This is the body of a small indoor teaching robot, and everything else hangs on it; we need 3,000 a year. Datum: the floor under the axle's middle, x rearward, in mm. A gearmotor lies against the inside of each side at y = ±45, with its axle 32.5 up in a 7 mm journal, a 4 mm peg 11.25 ahead, and M3 screws 20.3 ahead, 8.75 above and below. Wheel hubs begin at y = ±47.5. The top face is 52 up and takes M3 fixings at x = -78.5 and -60.5, y = ±12.8; x = -46 and -6, y = ±31.5; and x = 23, y = ±17. A servo case, 22.6 x 12 about x = -69.5, dips 0.4 into the top. A floor plate, x = -90 to 42 and 93 wide, has its upper face 17 up. Plugged leads must pass through the top. A shove puts 5 N sideways on one tyre at the floor.

Motors want upright walls and the rest wants a flat top, so one folded sheet does both without brackets. I use 1.5 mm aluminium 5052-H32, laser cut and bent on the brake at an inside radius of 1.5 mm.

The shove acts 49 mm below the side bend: 245 N mm on 123 × 1.5² / 6 = 46 mm³, or 5 MPa. If only half the bend's length carries it, that is still 11 MPa.

Side walls stop 0.4 mm above the floor plate and end walls 1.5 mm, so the plate never rests on a folded edge. The corners are open, with reliefs in the deck where the bends end.

The journal gets an 8.5 mm hole so it can't rub, and the peg a 4.4 mm hole that locates the motor. The servo's slot is 26.2 × 13 mm, with most of the spare length at the front. Other slots and two 9 mm holes pass the leads. The front wall carries a cut-out smile, and there are spare 3 mm holes.

The part in FreeCAD (millimetres):

```python
"""Shell."""

import math

import FreeCAD as App
import Part
from FreeCAD import Vector

M3_CLEAR = 3.4
SHEET, BEND_R = 1.5, 1.5
NOSE_X, TAIL_X, HALF_W, DECK_Z = -90, 42, 46.5, 52
SIDE_WALL_H, END_WALL_H = 34.6, 33.5
SIDE_WALL_INSET, END_WALL_HALF, END_WALL_R = 4.5, 42.8, 2
SMILEY_NOSE, SMILEY_EYE = (34, 7.8), (8.8, 38, 4.7)  # (height, d), (across, height, d)
SMILEY_BROW, BROW_W = ((4.9, 42.7), (8.9, 44.4), (12.9, 42.7)), 1.5
SMILEY_MOUTH = (12.4, 35, 1.5, 24.2, 26.4)  # corner across, corner height, corner width, lower lip, upper lip
IDLER_X, IDLER_Z, IDLER_D, IDLER_PITCH, SPARE_D = -64.5, 30, 7, 17.6, 3
SPARE_DECK_HOLES = [(x, y) for x in (-73, -62.5) for y in (-30, 30)]
TAIL_HOLES = [(y, z) for y in (-8, 0, 8) for z in (26, 42)]
CABLE_SLOTS = {  # x, y, length, width; each passes its lead's plug
    "motor leads": (-26, -31, 22, 6), "servo lead": (-44.5, -19, 8, 12), "servo": (-70.6, 0, 26.2, 13), "finger to the line sensor's plug": (-10.5, 0, 20, 30)}
GROMMET_HOLE = 9
WALL_GROMMET, DECK_GROMMET = (31, 41), (-35, 24)  # the battery lead's way: (x, z) in the right wall, (x, y) in the deck
CABLE_SLOT_R = 1.5
WHEEL_R = 32.5
AXLE_Z = WHEEL_R
MOUNT_HOLES = [(-20.3, y) for y in (-8.75, 8.75)]
PEG_X = -11.25
PEG_D = 4
HOOK_X = -29
HOOK_L = 4
JOURNAL_D = 7
SIGHT_HOLE = (HOOK_X - HOOK_L / 2, 5.5)
PAN_X = -75
SERVO_OFFSET = 5.5
SERVO_X = PAN_X + SERVO_OFFSET
SERVO_PILLAR_PITCH = (18, 25.6)
SERVO_PILLARS = [(SERVO_X + i * SERVO_PILLAR_PITCH[0] / 2, j * SERVO_PILLAR_PITCH[1] / 2) for i in (-1, 1) for j in (-1, 1)]
CONTROLLER_X = -26
CONTROLLER_PITCH = (40, 63)
CONTROLLER_HOLES = [(i * CONTROLLER_PITCH[0] / 2, j * CONTROLLER_PITCH[1] / 2) for i in (-1, 1) for j in (-1, 1)]
CONTROLLER_POSTS = [(CONTROLLER_X + x, y) for x, y in CONTROLLER_HOLES]
BATTERY_X = 23
BATTERY_SCREWS = [(0, y) for y in (-17, 17)]  # between the cells


def closed_wire(curves):
    return Part.Wire(Part.sortEdges([c.toShape() for c in curves])[0])


def circle(d, center, normal):
    return Part.Wire(Part.makeCircle(d / 2, center, normal))


def face_with_holes(wires):
    return Part.makeFace(wires, "Part::FaceMakerBullseye")


def cable_slot(x, y, length, width):
    """A rectangle with rounded corners, in (x, y)."""
    h, v, r = length / 2, width / 2, CABLE_SLOT_R
    k = r * (1 - math.sqrt(0.5))
    curves = []
    for i in (-1, 1):
        curves.append(Part.LineSegment(Vector(x + i * h, y - v + r, 0), Vector(x + i * h, y + v - r, 0)))
        curves.append(Part.LineSegment(Vector(x - h + r, y + i * v, 0), Vector(x + h - r, y + i * v, 0)))
        for j in (-1, 1):
            curves.append(Part.Arc(
                Vector(x + i * h, y + j * (v - r), 0),
                Vector(x + i * (h - k), y + j * (v - k), 0),
                Vector(x + i * (h - r), y + j * v, 0)))
    return closed_wire(curves)


def deck_outline():
    """The flat deck between the four bends, with its corner reliefs and holes."""
    outer = BEND_R + SHEET
    curves = []
    for end, way in ((NOSE_X, 1), (TAIL_X, -1)):
        x = end + way * outer
        curves.append(Part.LineSegment(Vector(x, -END_WALL_HALF, 0), Vector(x, END_WALL_HALF, 0)))
        for side in (-1, 1):
            a, b = (x, side * END_WALL_HALF), (end + way * SIDE_WALL_INSET, side * (HALF_W - outer))
            curves.append(Part.Arc(Vector(*a, 0), Vector(b[0] - way * 0.4, a[1] - side * 0.3, 0), Vector(*b, 0)))
    for side in (-1, 1):
        y = side * (HALF_W - outer)
        curves.append(Part.LineSegment(Vector(NOSE_X + SIDE_WALL_INSET, y, 0), Vector(TAIL_X - SIDE_WALL_INSET, y, 0)))
    wires = [closed_wire(curves)]

    holes = [(x, y, M3_CLEAR) for x, y in SERVO_PILLARS + CONTROLLER_POSTS]
    holes += [(BATTERY_X + x, y, M3_CLEAR) for x, y in BATTERY_SCREWS]
    holes += [(x, y, SPARE_D) for x, y in SPARE_DECK_HOLES]
    holes += [(*DECK_GROMMET, GROMMET_HOLE)]
    wires += [circle(d, Vector(x, y, 0), Vector(0, 0, 1)) for x, y, d in holes]
    wires += [cable_slot(*slot) for slot in CABLE_SLOTS.values()]
    return face_with_holes(wires)


def side_wall_outline(left):
    """A side wall below its bend, in (x, z)."""
    x1, x2 = NOSE_X + SIDE_WALL_INSET, TAIL_X - SIDE_WALL_INSET
    z1, z2 = DECK_Z - SIDE_WALL_H, DECK_Z - BEND_R - SHEET
    wires = [Part.makePolygon([Vector(x1, 0, z1), Vector(x2, 0, z1), Vector(x2, 0, z2), Vector(x1, 0, z2), Vector(x1, 0, z1)])]
    holes = [(0, AXLE_Z, JOURNAL_D + 1.5), (PEG_X, AXLE_Z, PEG_D + 0.4), (SIGHT_HOLE[0], AXLE_Z, SIGHT_HOLE[1])]
    holes += [(x, AXLE_Z + y, M3_CLEAR) for x, y in MOUNT_HOLES]
    holes += [(IDLER_X, IDLER_Z, IDLER_D if left else SPARE_D)]
    holes += [(IDLER_X + i * IDLER_PITCH / 2, IDLER_Z, SPARE_D) for i in (-1, 1)] if left else [(*WALL_GROMMET, GROMMET_HOLE)]
    wires += [circle(d, Vector(x, 0, z), Vector(0, 1, 0)) for x, z, d in holes]
    return face_with_holes(wires)


def brow(side):
    """An arc-shaped slot with round ends, in (y, z)."""
    a, m, b = [Vector(0, side * y, z) for y, z in SMILEY_BROW]
    r = BROW_W / 2
    middle_line = Part.Arc(a, m, b).toShape()
    center = middle_line.Curve.Center
    ra, rm, rb = [(p - center).normalize() * r for p in (a, m, b)]
    ta = middle_line.tangentAt(middle_line.FirstParameter) * r
    tb = middle_line.tangentAt(middle_line.LastParameter) * r
    return closed_wire([
        Part.Arc(a + ra, m + rm, b + rb),
        Part.Arc(b + rb, b + tb, b - rb),
        Part.Arc(b - rb, m - rm, a - ra),
        Part.Arc(a - ra, a - ta, a + ra)])


def end_wall_outline(front):
    """The front wall with its smiley, or the rear wall, in (y, z)."""
    h, r = END_WALL_HALF, END_WALL_R
    k = r * (1 - math.sqrt(0.5))
    z1, z2 = DECK_Z - END_WALL_H, DECK_Z - BEND_R - SHEET
    curves = [
        Part.LineSegment(Vector(0, -h, z2), Vector(0, h, z2)),
        Part.LineSegment(Vector(0, -h + r, z1), Vector(0, h - r, z1))]
    for side in (-1, 1):
        curves.append(Part.LineSegment(Vector(0, side * h, z1 + r), Vector(0, side * h, z2)))
        curves.append(Part.Arc(Vector(0, side * h, z1 + r), Vector(0, side * (h - k), z1 + k), Vector(0, side * (h - r), z1)))
    wires = [closed_wire(curves)]

    if front:
        holes = [(0, *SMILEY_NOSE)]
        for side in (-1, 1):
            holes.append((side * SMILEY_EYE[0], SMILEY_EYE[1], SMILEY_EYE[2]))
            wires.append(brow(side))
        y, z, w, lower, upper = SMILEY_MOUTH
        mouth = [
            Part.Arc(Vector(0, -y - w / 2, z), Vector(0, 0, lower), Vector(0, y + w / 2, z)),
            Part.Arc(Vector(0, -y + w / 2, z), Vector(0, 0, upper), Vector(0, y - w / 2, z))]
        for side in (-1, 1):
            mouth.append(Part.Arc(Vector(0, side * y - w / 2, z), Vector(0, side * y, z + w / 2), Vector(0, side * y + w / 2, z)))
        wires.append(closed_wire(mouth))
    else:
        holes = [(y, z, SPARE_D) for y, z in TAIL_HOLES]
    wires += [circle(d, Vector(0, y, z), Vector(1, 0, 0)) for y, z, d in holes]
    return face_with_holes(wires)


def bend(center, outward, length):
    """A quarter of a tube between the deck and a wall, centred along its length."""
    up = Vector(0, 0, 1)
    along = outward.cross(up)
    start = center - along * (length / 2)
    diagonal = (outward + up).normalize()
    profile = closed_wire([
        Part.Arc(start + outward * outer, start + diagonal * outer, start + up * outer),
        Part.LineSegment(start + up * outer, start + up * BEND_R),
        Part.Arc(start + up * BEND_R, start + diagonal * BEND_R, start + outward * BEND_R),
        Part.LineSegment(start + outward * BEND_R, start + outward * outer)])
    return Part.Face(profile).extrude(along * length)


outer = BEND_R + SHEET
middle, side_length = (NOSE_X + TAIL_X) / 2, TAIL_X - NOSE_X - 2 * SIDE_WALL_INSET

deck = deck_outline().translated(Vector(0, 0, DECK_Z)).extrude(Vector(0, 0, -SHEET))
parts = [
    side_wall_outline(True).translated(Vector(0, -HALF_W, 0)).extrude(Vector(0, SHEET, 0)),
    side_wall_outline(False).translated(Vector(0, HALF_W, 0)).extrude(Vector(0, -SHEET, 0)),
    end_wall_outline(True).translated(Vector(NOSE_X, 0, 0)).extrude(Vector(SHEET, 0, 0)),
    end_wall_outline(False).translated(Vector(TAIL_X, 0, 0)).extrude(Vector(-SHEET, 0, 0))]
bends = [((middle, side * (HALF_W - outer)), (0, side, 0), side_length) for side in (-1, 1)]
bends += [((end - way * outer, 0), (way, 0, 0), 2 * END_WALL_HALF) for end, way in ((NOSE_X, -1), (TAIL_X, 1))]
for at, outward, length in bends:
    parts.append(bend(Vector(*at, DECK_Z - outer), Vector(*outward), length))

result = deck.fuse(parts).removeSplitter()
Part.show(result)
```
